A shell mill sits on a 25.4 mm pilot, and this part pulls it back against its seat with 25 kN, tightened from the front to 66 N m with a standard hand tool. Take the pilot's end face as datum. The cutter's clamping seat surrounds the bore 2 mm in front of it, at the bottom of a recess 35 mm across. Behind it, the pilot has a 1/2-20 thread from 3.5 to 30 mm deep. Coolant at up to 70 bar comes up the pilot's bore and has to leave forward on the axis through at least 3.5 mm. The part is removed at every cutter change, and 5,000 are needed a year.

The clamping force has to pass from a wide seat into a narrow thread, so this is a turned screw with a 30 mm head. After its chamfer the head still bears on a ring 1.5 mm wide outside the bore. I use 42CrMo4 at 39 HRC, turned from bar, with the socket broached before hardening.

The shank is 25 mm long. With the head 2 mm in front of the pilot it engages about 18.5 mm of thread and stays clear of the thread's end. A 10.9 mm undercut under the head, with a 0.8 mm fillet, gives the threading tool its run-out. With the 4 mm coolant hole it leaves 80.7 mm², so 25 kN makes 310 MPa. The ring between socket bottom and fillet sees about as much, mostly in shear.

The socket takes a 3/8 in hex key, 7 mm deep. A 9.7 mm drilling goes 0.6 mm deeper to take the broach's chips.

CAD program (build123d, mm):

```python
"""Arbor screw. The head stands on z = 0."""

from math import radians, tan
from build123d import *

ARBOR_D = 12.7
CHAMFER = 0.8
FILLET = 0.8
HEAD_D, HEAD_H = 30, 10
SOCKET_AF, SOCKET_MOUTH = 9.6, 11.4  # for a 3/8 in hex key
SOCKET_DEPTH, SOCKET_DRILL, SOCKET_DRILL_DEPTH = 7, 9.7, 7.6
SHANK_L, UNDERCUT_D, UNDERCUT_L, TIP_CHAMFER, COOLANT_D = 25, 10.9, 3, 1, 4
DRILL_POINT = 118
THREAD_START = UNDERCUT_L + ARBOR_D - UNDERCUT_D  # under the arbor screw's head


def point_length(d):
    return d / 2 / tan(radians(DRILL_POINT / 2))


def drilling(d, depth):
    """A drilled hole with its point, from z = 0 downward."""
    with BuildPart() as hole:
        with BuildSketch(Plane.XZ):
            Polygon((0, 0), (0, -depth - point_length(d)), (d / 2, -depth), (d / 2, 0), align=None)
        revolve(axis=Axis.Z)
    return hole.part


def corners(sketch, *points):
    return [sketch.vertices().sort_by_distance(point)[0] for point in points]


head, shank, undercut = HEAD_D / 2, ARBOR_D / 2, UNDERCUT_D / 2
with BuildPart() as screw:
    with BuildSketch(Plane.XZ) as half:
        Polygon(
            (0, -SHANK_L), (shank, -SHANK_L), (shank, -THREAD_START), (undercut, -UNDERCUT_L),
            (undercut, 0), (head, 0), (head, HEAD_H), (0, HEAD_H), align=None)
        fillet(corners(half, (undercut, 0)), FILLET)
        chamfer(corners(half, (head, 0), (head, HEAD_H)), CHAMFER)
        chamfer(corners(half, (shank, -SHANK_L)), TIP_CHAMFER)
    revolve(axis=Axis.Z)
    with Locations((0, 0, HEAD_H)):
        CounterSinkHole(COOLANT_D / 2, SOCKET_MOUTH / 2, counter_sink_angle=120)
        add(drilling(SOCKET_DRILL, SOCKET_DRILL_DEPTH), mode=Mode.SUBTRACT)
    with BuildSketch(Plane.XY.offset(HEAD_H)):
        RegularPolygon(SOCKET_AF / 2, 6, major_radius=False)
    extrude(amount=-SOCKET_DEPTH, mode=Mode.SUBTRACT)

result = screw.part
```
